This link joins the shoulder and elbow of a table-top robot, 240 mm apart, and both output shafts meet it from the same side with their ends in one plane: at the shoulder a 45 mm shaft with six M5 threads on a 33 mm circle and a 4 mm dowel, at the elbow a 30 mm shaft with six M4 on 21 mm and a 3 mm dowel. Each dowel sits on its screws' circle, midway between two of them. With x from the shoulder toward the elbow and z toward the shafts, its edges strike padded stops at y ±30, x 19 to 43, and it carries an 8 mm stop pin for the forearm at (210.9, 12.1) on the shafts' side, and M3-screwed cable brackets on its +y edge at x 85, 92, 220 and 227. The shoulder drives with up to 54 N m, the elbow with 28; low weight helps the shoulder, which swings this link. Build 50 a year.

The stops fix the width at 60 mm, so the link is a straight bar with round ends, milled from 6061 plate. Both shafts sit in recesses 1.5 mm deep on one face, bored in one set-up, which keeps the two axes parallel.

The stop pin asks the most of the thickness: its blind hole is 17 mm deep with the drill's point, so the plate is 20 mm thick. The shoulder's M5 heads then lie well sunk, with 9 mm under them.

A pocket 144 x 44 mm and 15 mm deep takes out about 0.25 kg. It leaves a 5 mm floor and 8 mm ribs. The section there has 20 x 60³ / 12 - 15 x 44³ / 12 = 253,500 mm⁴, so 54 N m gives 54,000 x 30 / 253,500 = 6.4 MPa, far below what 6061 bears. The ribs can't be much thinner, because the brackets' M3 holes go 6 mm into one of them. The pocket ends 10.9 mm before the stop pin's hole, which holds the pin over 14 mm. The surface is anodised.

The part in CadQuery (millimetres):

```python
"""Upper arm."""

from math import ceil, cos, radians, sin, tan
import cadquery as cq


def polar(radius, angle):
    return radius * cos(radians(angle)), radius * sin(radians(angle))


PITCH = {2: 0.4, 2.5: 0.45, 3: 0.5, 4: 0.7, 5: 0.8, 6: 1.0}
CLEARANCE = {2: 2.2, 2.5: 2.9, 3: 3.4, 4: 4.5, 5: 5.5, 6: 6.6}
COUNTERBORE = {2: 4.3, 2.5: 4.8, 3: 6, 4: 8, 5: 9.5}
DRILL_POINT = 140
EDGE = 0.5  # chamfer on the outline and at the pocket's mouth
LEAD = 0.3  # chamfer at the mouths of the shafts' recesses and of the reamed holes
PILOT = 1.5  # depth of the recess that centres a link on an output shaft
TIGHT = {d: d - 0.02 for d in (2, 2.5, 3, 4, 8)}  # reamers for the end of a dowel that is pressed in
UPPER_ARM_L = 240
SHOULDER = dict(shaft=45, out=(5, 16, 9), out_pcd=33, dowel=(4, 10))
ELBOW = dict(shaft=30, out=(4, 16, 10), out_pcd=21, dowel=(3, 10))
UPPER_ARM_W, UPPER_ARM_T = 60, 20
UPPER_POCKET = dict(start=52, end=196, w=44, depth=15, r=7)  # start and end along x, from the shoulder's axis
BEND_RANGE = (0, 135)
OVERTRAVEL = 4
STOP_PIN = 8
ELBOW_PIN_IN, STOP_SLEEVE_D = 14, 20
STOP_PLATE = dict(turn=-45)
ELBOW_STOP_PIN = polar(STOP_SLEEVE_D / 2 / cos(radians((BEND_RANGE[1] - BEND_RANGE[0]) / 2 + OVERTRAVEL)), STOP_PLATE["turn"] + 270 - sum(BEND_RANGE) / 2)
SHEET = 2.28
BRACKET_HOLES = (9, 16)
UPPER_BRACKETS = (76, 211)
BRACKET_SCREW_IN = 6 - SHEET


def turned(profile):
    """A cutter turned about z, from points (radius, z); its mouth is at z = 0."""
    return cq.Workplane("XZ").polyline(profile).close().revolve(360, (0, 0), (0, 1))


def drill_tip(d):
    return d / 2 / tan(radians(DRILL_POINT / 2))


def thread_depth(d, screw_in):
    return ceil(2 * (screw_in + 1.5 * PITCH[d])) / 2


def tapped(d, screw_in):
    """A blind thread for a screw that goes in so far."""
    depth = thread_depth(d, screw_in)
    drill = d - PITCH[d]
    drilled = depth + 2 * PITCH[d]
    return turned([(0, 0), (d / 2, 0), (d / 2, -depth), (drill / 2, -depth),
                   (drill / 2, -drilled), (0, -drilled - drill_tip(drill))])


def reamed(d, pin_in):
    """A blind dowel hole for a pin that goes in so far."""
    depth = pin_in + 0.5
    drill = round(d - 0.2, 1)
    drilled = pin_in + 1.5
    return turned([(0, 0), (d / 2 + LEAD, 0), (d / 2, -LEAD), (d / 2, -depth), (drill / 2, -depth),
                   (drill / 2, -drilled), (0, -drilled - drill_tip(drill))])


def output_seat(link, j, x, thickness):
    """In the link that a joint turns: recess, dowel hole and counterbored screw holes."""
    r = j["shaft"] / 2
    recess = turned([(0, 0), (r + LEAD, 0), (r, -LEAD), (r, -PILOT), (0, -PILOT)])
    dowel_x, dowel_y = polar(j["out_pcd"] / 2, 30)
    dowel_hole = reamed(j["dowel"][0], j["dowel"][1] / 2)
    underside = cq.Workplane(cq.Plane((x, 0, -thickness), (1, 0, 0), (0, 0, -1)))
    screw = j["out"][0]
    return (
        link.cut(recess.translate((x, 0, 0)))
        .cut(dowel_hole.translate((x + dowel_x, dowel_y, -PILOT)))
        .copyWorkplane(underside)
        .polarArray(j["out_pcd"] / 2, 0, 360, 6)
        .cboreHole(CLEARANCE[screw], COUNTERBORE[screw], thickness - PILOT - j["out"][2], thickness)
    )


def link_pocket(p):
    return (
        cq.Workplane("XY", origin=((p["start"] + p["end"]) / 2, 0, 0))
        .rect(p["end"] - p["start"], p["w"])
        .extrude(-p["depth"])
        .edges("|Z")
        .fillet(p["r"])
    )


arm = (
    cq.Workplane("XY", origin=(UPPER_ARM_L / 2, 0, 0))
    .slot2D(UPPER_ARM_L + UPPER_ARM_W, UPPER_ARM_W)
    .extrude(-UPPER_ARM_T)
    .cut(link_pocket(UPPER_POCKET))
    .faces(">Z or <Z")
    .edges()
    .chamfer(EDGE)
)
arm = output_seat(arm, SHOULDER, 0, UPPER_ARM_T)
arm = output_seat(arm, ELBOW, UPPER_ARM_L, UPPER_ARM_T)
arm = arm.cut(
    reamed(TIGHT[STOP_PIN], ELBOW_PIN_IN).translate((UPPER_ARM_L + ELBOW_STOP_PIN[0], ELBOW_STOP_PIN[1], 0))
)

bracket_hole = tapped(3, BRACKET_SCREW_IN).rotate((0, 0, 0), (1, 0, 0), -90)
for x in UPPER_BRACKETS:
    for hole in BRACKET_HOLES:
        arm = arm.cut(bracket_hole.translate((x + hole, UPPER_ARM_W / 2, -UPPER_ARM_T / 2)))

result = arm
```
